This piece joins a printer's build platform to its spindle. Measure down from the collar that it butts against. The spindle's end is 15.99 mm in diameter and 16 long, with a 90-degree dimple in its back, 7.7 down. The platform has two upright legs, 23.9 mm wide, their inner faces 30.04 apart, held by M3 screws 27.5 and 37.5 down on each side. The legs' tops are 19 down and the platform's floor 46 down; both must adjust 3 mm either way. Screw heads on that floor begin 14.75 mm in front of and behind the axis. The platform comes off by hand with one key and must return at the same height and angle. It carries 100 N of pull and 0.2 N m at 6,000 rpm, and turns at up to 10,000 rpm with prints no taller than 100 mm. Twenty a year are wanted.

One screw has to hold, key and locate. I tap M5 in the back at 8 mm, 0.3 below the dimple, so that a cone-point screw bears on the dimple's lower flank and draws the piece up against the collar. The 16 mm bore centres it, and a 3.4 mm vent lets the air out.

It is milled from 6061 aluminium, 32 x 28 x 43 mm. The 28 depth clears the screw heads by 0.75, and the 43 length leaves the floor its 3 mm of adjustment.

Grooves 24 mm wide and 1 deep in the sides guide the legs, so only height is left to set. A tunnel 13 mm wide takes about 18 g off the spinning mass and opens the M3 threads at their inner ends. A 5.5 mm hole in the back, 21 down, offsets the screw's weight.

CAD program (FreeCAD, mm):

```python
"""Fork."""

import FreeCAD as App
import Part
from FreeCAD import Vector

CLEARANCE = {3: 3.4, 4: 4.5, 5: 5.5, 6: 6.6}
LEAD_IN = 0.3
HEAD_BOTTOM = -33.5
SPINDLE_BEARING = (15, 28, 7)
SPINDLE_SPACER = 15
BEARING_PILOT = 6.5
SPINDLE_TOP = HEAD_BOTTOM + BEARING_PILOT  # the upper bearing's face
SPINDLE_SEAT = SPINDLE_TOP - 2 * SPINDLE_BEARING[2] - SPINDLE_SPACER
SHOULDER_L = 3.5
FORK_PILOT = 16
FORK_SEAT = 16
SLINGER_H = 9
FORK_W, FORK_D, FORK_H, TUNNEL_W, FORK_BRIDGE = 32, 28, 43, 13, 25
FORK_Z = SPINDLE_SEAT - SHOULDER_L - SLINGER_H  # its top
LOCK_Z = -8
BALANCE_Z, BALANCE_D, BALANCE_DEPTH = -21, 5.5, 5.5  # this hole offsets the set screw at LOCK_Z, and leaves the rotor under 1 g mm
LEVEL_D = 24
LEVEL_W, GROOVE_Z, GROOVE_R = FORK_W - 2, -12, 3.1  # the bracket's legs slide in the fork's grooves, which centre them and leave only the height to set
LEVEL_SCREW_ZS = (-96, -106)
UP = Vector(0, 0, 1)
BACK = Vector(0, 1, 0)
LEFT = Vector(-1, 0, 0)
RIGHT = Vector(1, 0, 0)


def bar(xs, ys, zs):
    """A box between two values on each axis."""
    return Part.makeBox(abs(xs[1] - xs[0]), abs(ys[1] - ys[0]), abs(zs[1] - zs[0]), Vector(min(xs), min(ys), min(zs)))


def drilled(shape, points, way, d, depth):
    """Holes whose mouths look along way."""
    for p in points:
        shape = shape.cut(Part.makeCylinder(d / 2, depth, Vector(*p), way * -1))
    return shape


def bored(shape, points, way, d, depth, lead=LEAD_IN):
    shape = drilled(shape, points, way, d, depth)
    for p in points:
        shape = shape.cut(Part.makeCone(d / 2 + lead, d / 2, lead, Vector(*p), way * -1))
    return shape


fork = bar((-FORK_W / 2, FORK_W / 2), (-FORK_D / 2, FORK_D / 2), (-FORK_H, 0))
fork = fork.makeChamfer(0.5, [e for e in fork.Edges if e.BoundBox.ZLength > 1])
fork = fork.cut(bar((-TUNNEL_W / 2, TUNNEL_W / 2), (-FORK_D, FORK_D), (-FORK_H, -FORK_BRIDGE)))
fork = bored(fork, [(0, 0, 0)], UP, FORK_PILOT, FORK_SEAT + 1)
fork = drilled(fork, [(0, 0, 0)], UP, CLEARANCE[3], FORK_BRIDGE)  # the seat's vent
fork = drilled(fork, [(0, FORK_D / 2, LOCK_Z)], BACK, 5, FORK_D / 2)
fork = drilled(fork, [(0, FORK_D / 2, BALANCE_Z)], BACK, BALANCE_D, BALANCE_DEPTH)
for x, side in ((-1, LEFT), (1, RIGHT)):
    groove = bar((x * LEVEL_W / 2, x * (LEVEL_W / 2 + FORK_W)), (-LEVEL_D / 2, LEVEL_D / 2), (GROOVE_Z - FORK_H, GROOVE_Z))
    groove = groove.makeFillet(GROOVE_R, [e for e in groove.Edges if e.BoundBox.XLength > 1])
    fork = fork.cut(groove)
    fork = drilled(fork, [(x * LEVEL_W / 2, 0, z - FORK_Z) for z in LEVEL_SCREW_ZS], side, 3, (LEVEL_W - TUNNEL_W) / 2)

result = fork.removeSplitter()
Part.show(result)
```
